Under each rotor of a small drone a white LED shines down, and this lens spreads its light so that the pilot can see the corner from below and from the side. It hangs through a hole 21.4 mm across in a floor 1.1 thick. Above that floor is a gap of 1.1 before the arm's rim, and two pegs 1.6 across stand in it, 12.2 either side of the hole's centre. Square to the line of the pegs, 9.45 from the centre, a motor 8.5 across reaches 2 below the floor's upper face. It stands in a cup about 11.2 wide inside and 4.8 deep, centred 10.45 out. The lens can strike the ground when the aircraft falls 1 m and lands tilted. Plan for 400,000 a year.

A half ball sends light down and sideways alike, so the lens is a hemisphere of 10.6 mm radius, 0.1 smaller than its hole all round. I mould it in diffusing polycarbonate, which hides the single LED and is tough enough for knocks. The wall is 1.1.

It needs no screws. Two ears, 5.4 wide and 1.1 thick, fill the gap between floor and rim, so closing the arm traps them. Their ends are forked round the pegs with 0.1 of play, which also stops the lens from turning.

The motor stands partly inside the ball's outline, so I cut a notch to the shape of the cup's inside. Ears and notch are formed from the open side, and the mould parts at the rim. The fall is still to be tested.

The model, in CadQuery:

```python
"""Light dome. The hole's axis is z, the pegs stand on y and the motor lies toward -x.
Heights count from the ground under the standing drone, so the floor's upper face is at z = 47."""

import math
import cadquery as cq

WALL = 1.1
SHUT_OFF = 3.5
ARM_LENGTH = 40
ARM_UNDER = 45.9
ARM_RIM = 48.1
DOME_R, EAR_W, EAR_R = 10.6, 5.4, 12.4
PEG_D = 1.6
PEG_R = 12.2
MODULE = 0.3
PINION_TEETH = 10
GEAR_TEETH = 53
CENTRES = MODULE * (PINION_TEETH + GEAR_TEETH) / 2
MOTOR_U = ARM_LENGTH - CENTRES
CUP_U = MOTOR_U - 1
CUP_D = 13.4
CUP_UNDER = 41.1


def dome_notch():
    tip = CUP_UNDER + WALL
    return (
        cq.Workplane("XY", origin=(CUP_U - ARM_LENGTH, 0, tip))
        .circle(CUP_D / 2 - WALL)
        .extrude(ARM_RIM - tip, taper=-SHUT_OFF)
    )


floor = ARM_UNDER + WALL
inner_r = DOME_R - WALL
diagonal = math.sqrt(0.5)

dome = (
    cq.Workplane("XZ", origin=(0, 0, floor))
    .moveTo(inner_r, 0)
    .lineTo(DOME_R, 0)
    .threePointArc((DOME_R * diagonal, -DOME_R * diagonal), (0, -DOME_R))
    .lineTo(0, -inner_r)
    .threePointArc((inner_r * diagonal, -inner_r * diagonal), (inner_r, 0))
    .close()
    .revolve(360, (0, 0, 0), (0, 1, 0))
)

# forked ears, trapped round the cover's pegs
ear_plane = cq.Workplane("XY", origin=(0, 0, floor))
ears = (
    ear_plane.circle(EAR_R)
    .circle(inner_r)
    .extrude(ARM_RIM - floor)
    .intersect(ear_plane.rect(EAR_W, 2 * PEG_R).extrude(ARM_RIM - floor))
    .cut(
        ear_plane.pushPoints([(0, PEG_R), (0, -PEG_R)])
        .circle(PEG_D / 2 + 0.1)
        .extrude(ARM_RIM - floor)
    )
)

dome = dome.union(ears).cut(dome_notch())  # the motor's tail passes

result = dome
```
